- Keeps rain and dust out under a bolted hatch in the cargo deck of a tracked carrier.
- Datum: the hatch's centre, x along the vehicle, y across, in mm.
- The hatch covers two deck openings, each 370 x 950 with corners of radius 20, centred at x ±240.
- Screws stand in a rectangular row at x ±445 and y ±495. Their rivet nuts have heads of 13 diameter on the deck.
- Hard strips and the nuts' heads stop the hatch 2 above the deck. One strip, 15 x 900, lies along y at x 0.
- The hatch is opened for service and must seal again, to IP54, at up to 40 °C.
- Quantity: 120 a year.

The seal has a band of 13.5 mm to live in, between the openings' outer edges and the rivet nuts' heads. I use 11 mm of it. The inner edge stands 1 mm back from the openings, and 1.5 mm stays free beside the heads.

One closed loop runs round both openings, 874 x 974 mm outside. The strip between the openings lies inside the loop and doesn't cross it. A single ring has no butt joints at which water could enter.

The material is soft closed-cell foam, 3 mm thick. The hard stops set the gap to 2 mm, so the foam is squeezed by a third however hard the screws are tightened.

It is cut by laser from sheet, which needs no tool for 120 a year. The inner corners have a radius of 20 mm and the outer ones 31 mm, so the band keeps its width round them.

CAD program (CadQuery, mm):

```python
"""Hatch gasket."""

import cadquery as cq

BAY = 480
GASKET_T, GASKET_W, GASKET_EDGE = 3, 11, 1  # its edge lies so far from the opening's
OPENING = (370, 950)
bays = 2

length, width = (bays - 1) * BAY + OPENING[0] + 2 * GASKET_EDGE, OPENING[1] + 2 * GASKET_EDGE
inside = (
    cq.Workplane("XY")
    .rect(length, width)
    .extrude(GASKET_T)
    .edges("|Z")
    .fillet(20)
)
foam = (
    cq.Workplane("XY")
    .rect(length + 2 * GASKET_W, width + 2 * GASKET_W)
    .extrude(GASKET_T)
    .edges("|Z")
    .fillet(20 + GASKET_W)
    .cut(inside)
)

result = foam
```
